- One of two pivots on which a robot's balancer drum rocks through about 30°.
- Datum: the boss face on the column that looks at the drum. A reamed 40 mm hole runs 30 mm back from it, open at the rear.
- On the drum side sits a spherical bearing with a 30 mm bore, from 6 to 28 mm off the datum. Its inner ring must be located endways.
- The bearing's recess ends 31 mm off the datum.
- An M10 dog-point screw comes in from above, 15 mm behind the datum. Its 7 mm tip stops 17 mm from the pin's axis and must keep the pin in.
- Load: 31 kN across the pin, at the bearing's middle.
- The pin goes in and comes out from the rear, where only its end can be reached.
- 400 a year.

The load sits 11 mm beyond the step from 40 to 30 mm, and that step is the weakest section: 31 kN × 11 mm on a 30 mm round gives about 130 MPa. Heat-treated 42CrMo4 carries that with a good margin for a load that comes and goes. But a sharp inside corner at the step, where a tool leaves 0.1 mm or so, would raise it about five times, to 650 MPa. So that corner has a 0.5 mm radius, which the chamfer in the bearing's bore clears; the stress peaks there at about three times 130, near 390 MPa. As the load comes and goes, that is 195 MPa to each side of a mean of 195. The steel has a tensile strength of 900 MPa or more and endures about 350 MPa in reversed bending; that mean lowers it to 350 × (1 - 195/900), about 270 MPa, which is still enough. The sharp corner would see 325 MPa to each side, where the steel endures only about 220.

The thick part is 36 mm long. It reaches 6 mm out of the boss, so its shoulder meets the bearing's inner ring. The 30 mm end is 23 mm long and stops 2 mm short of the recess floor.

I turn the pin and grind both seats, the small one with a wheel whose edge is dressed to the corner's radius. The large one is 39.97 mm, to slide in the reamed hole. A groove 7.2 mm wide, down to 34 mm diameter, takes the screw's tip. An M12 thread, 18 mm deep, in the rear end takes a puller.

CAD program (CadQuery, mm):

```python
"""Inner trunnion pin. z = 0 is its rear end, 30 mm behind the boss face; the bearing's seat lies toward -z."""

import math
import cadquery as cq

PITCH = 1.75  # M12
TAP_DRILL = 10.2

KEEPER_TIP = 17
INNER_PIN_AT = -40
INNER_KEEPER = -55

PIN_PLAY, TRUNNION_D = 0.03, 30  # play in the reamed hole, and diameter of the bearing's seat
CORNER_R = 0.5  # cleared by the chamfer in the bearing's bore

END, STEP, EDGE = -59, -36, 1
seat_r = TRUNNION_D / 2
pin_r = (40 - PIN_PLAY) / 2

# the stepped outside, its corners chamfered
blank = (
    cq.Workplane("XZ")
    .moveTo(0, END)
    .lineTo(seat_r - EDGE, END)
    .lineTo(seat_r, END + EDGE)
    .lineTo(seat_r, STEP - CORNER_R)
    # the inside corner at the step, where the bending stress peaks
    .radiusArc((seat_r + CORNER_R, STEP), CORNER_R)
    .lineTo(pin_r - EDGE, STEP)
    .lineTo(pin_r, STEP + EDGE)
    .lineTo(pin_r, -EDGE)
    .lineTo(pin_r - EDGE, 0)
    .lineTo(0, 0)
    .close()
    .revolve(360, (0, 0, 0), (0, 1, 0))
)

# keeper groove
depth = INNER_PIN_AT - INNER_KEEPER
keeper_groove = (
    cq.Workplane("XY", origin=(0, 0, -depth - 3.6))
    .circle(KEEPER_TIP + 30)
    .circle(KEEPER_TIP)
    .extrude(7.2)
)

# M12 puller thread, full size to its floor, with the tap drill going on past it
floor = -18
drill_end = floor - 3 * PITCH
point = TAP_DRILL / 2 * math.tan(math.radians(20))
puller_thread = (
    cq.Workplane("XZ")
    .polyline([
        (0, 0),
        (12 / 2, 0),
        (12 / 2, floor),
        (TAP_DRILL / 2, floor),
        (TAP_DRILL / 2, drill_end),
        (0, drill_end - point),
    ])
    .close()
    .revolve(360, (0, 0, 0), (0, 1, 0))
)

result = blank.cut(keeper_groove).cut(puller_thread)
```
